- Carries the rear motor bearing, the brake and the encoder board of a robot joint. Datum: its clamped front face, z = 0, rearward positive.
- Housing: 60 mm bore to z = 15; M2.5 threads at radius 27.5, four from 22.5 degrees; 2 mm dowel at 135 degrees, 2.5 proud. A 0.5 mm shield with a 32.4 mm hole lies in front.
- Bearing 27 mm across, 4 wide, front face at z = -2.5; a wave spring behind it needs 1 mm. A rotor turns ahead of z = -2.9.
- Brake: 46 mm across, 30 mm pilot bore, z = 3 to 11.5, 0.3 N m; three M2 screws at radius 20.75 from 30 degrees. Its disc's hub, 24 mm across, turns inside the carrier and reaches forward to z = 1.8.
- A 45.6 mm magnet hub spins behind it.
- Encoder board: 57 mm, front face at z = 15.5; four M2 screws at radius 25.75 from 45 degrees, entering 4.4 mm.
- Motor leads pass at 0 degrees, 14 mm wide from radius 22; brake leads leave at 180 degrees.
- The cover's 60.1 mm bore centres on it.
- 1,500 a year.

One piece sets the bearing, brake and encoder board to each other, so no tolerances add up between separate brackets. It is turned from 6061 as a cup, with the bearing seat and the 59.99 mm rim in one chucking to keep them concentric.

Two crossing cuts, 28 mm wide, then open four windows. They let the leads out, give access to the clamping screws, and leave four posts. The posts' 47 mm bore clears the brake by 0.5 mm and the magnet hub by 0.7 mm.

The web is 3 mm thick, with M2 threads right through for the brake and a pilot ring 0.8 mm high. Behind the bearing seat, a lip 1.3 mm thick supports the wave spring. The posts end in a recess of 57.2 mm that centres the board. Their rims stand 1.3 mm out of the housing, where the cover finds its centre.

The part in build123d (millimetres):

```python
"""Bearing carrier."""

import math
from build123d import *

BODY_D = 70
LEAD_IN = 0.3
SPIGOT_PLAY = 0.01
PITCH = {2: 0.4, 2.5: 0.45, 3: 0.5}
CLEARANCE = {2: 2.2, 2.5: 2.7, 3: 3.2}  # ISO 273, fine
TAP_RUN_OUT = 1.2
DOWEL_CLEARANCE = 2.1
FLANGE_T = 6
OUTER_RING_W = 9
BRIM_T = 2
SHAFT_BEARING_D = 27
BEARING_W = 4
SEAT_SHOULDER_D = 24.6
SPRING_ROOM = 1
FIN_PITCH = 2.5
HUB_D = 32
REAR_BORE = 60
STEP_Z = 18.5
SHORT_DOWEL_DEPTH = 3
SHIELD_T = 0.5
WEB_T, POST_BORE, POST_H, POST_LIP_H, WINDOW_W = 3, 47, 15.5, 0.8, 28
CARRIER_R = 27.5
CARRIER_SCREWS, CARRIER_DOWEL = (CARRIER_R, 4, 22.5), (CARRIER_R, 1, 135)
LEAD_NOTCH_X, LEAD_NOTCH_W, LEAD_NOTCH_R = 22, 14, 2.2
BRAKE_PILOT_D = 30
BRAKE_PILOT_H = 0.8
BRAKE_PLAY = 0.2
BRAKE_R = 20.75
BRAKE_SCREWS = (BRAKE_R, 3, 30)
BOARD_D = 57
BOARD_PLAY, BOARD_SCREWS = 0.2, (25.75, 4, 45)
POST_THREAD_DEPTH = 5.2
BRIM_AT = FLANGE_T + OUTER_RING_W
PLATE_AT = BRIM_AT + BRIM_T
HOUSING_AT = PLATE_AT + FIN_PITCH
SHIELD_AT = HOUSING_AT + STEP_Z
CARRIER_AT = SHIELD_AT + SHIELD_T
REAR_BEARING_AT = 36
CARRIER_HUB_Z = REAR_BEARING_AT - CARRIER_AT
SPRING_SEAT_Z = CARRIER_HUB_Z + BEARING_W + SPRING_ROOM
CARRIER_L = POST_H + POST_LIP_H
CARRIER_OUTSIDE = [
    (HUB_D, CARRIER_HUB_Z, LEAD_IN), (HUB_D, 0),
    (REAR_BORE - SPIGOT_PLAY, 0, LEAD_IN), (REAR_BORE - SPIGOT_PLAY, CARRIER_L, LEAD_IN)]
CARRIER_INSIDE = [
    (SHAFT_BEARING_D + SPIGOT_PLAY, CARRIER_HUB_Z, LEAD_IN), (SHAFT_BEARING_D + SPIGOT_PLAY, SPRING_SEAT_Z),
    (SEAT_SHOULDER_D, SPRING_SEAT_Z), (SEAT_SHOULDER_D, WEB_T + BRAKE_PILOT_H),
    (POST_BORE, WEB_T + BRAKE_PILOT_H), (POST_BORE, POST_H, LEAD_IN),
    (BOARD_D + BOARD_PLAY, POST_H), (BOARD_D + BOARD_PLAY, CARRIER_L, LEAD_IN)]


def chamfered(profile):
    """The corners (diameter, z) of a closed profile, with its chamfers cut."""
    corners = []
    for k, (d, z, *size) in enumerate(profile):
        if not size:
            corners.append((d, z))
            continue
        for other in (profile[k - 1], profile[(k + 1) % len(profile)]):
            share = size[0] / math.hypot((other[0] - d) / 2, other[1] - z)
            corners.append((d + (other[0] - d) * share, z + (other[1] - z) * share))
    return corners


def half_section(outside, inside):
    """The sketch that a turned piece is revolved from."""
    with BuildSketch(Plane.XZ) as section:
        Polygon(*[(d / 2, z) for d, z in chamfered(outside + inside[::-1])], align=None)
    return section.sketch


def drill(circle, d, z=0, depth=None):
    with Locations((0, 0, z)), PolarLocations(*circle):
        Hole(d / 2, depth)


def tap_blind(circle, size, z, depth):
    drill(circle, size, z, depth)
    drill(circle, size - PITCH[size], z, depth + TAP_RUN_OUT)


def lead_notch():
    """The way of the motor's leads through shield and carrier."""
    with BuildSketch() as notch:
        with Locations((LEAD_NOTCH_X, 0)):
            RectangleRounded(LEAD_NOTCH_W, LEAD_NOTCH_W, LEAD_NOTCH_R, align=(Align.MIN, Align.CENTER))
    return notch.sketch


with BuildPart() as carrier:
    revolve(half_section(CARRIER_OUTSIDE, CARRIER_INSIDE), Axis.Z)
    with BuildSketch(Plane.XY.offset(WEB_T)):  # leaves four posts and the brake's pilot
        Circle(POST_BORE / 2)
        Rectangle(BODY_D, WINDOW_W)
        Rectangle(WINDOW_W, BODY_D)
        Circle((BRAKE_PILOT_D - BRAKE_PLAY) / 2, mode=Mode.SUBTRACT)
    extrude(amount=CARRIER_L, mode=Mode.SUBTRACT)
    extrude(lead_notch(), WEB_T, mode=Mode.SUBTRACT)
    drill(CARRIER_SCREWS, CLEARANCE[2.5])
    drill(CARRIER_DOWEL, DOWEL_CLEARANCE, 0, SHORT_DOWEL_DEPTH)
    drill(BRAKE_SCREWS, 2)
    tap_blind(BOARD_SCREWS, 2, POST_H, POST_THREAD_DEPTH)

result = carrier.part
```
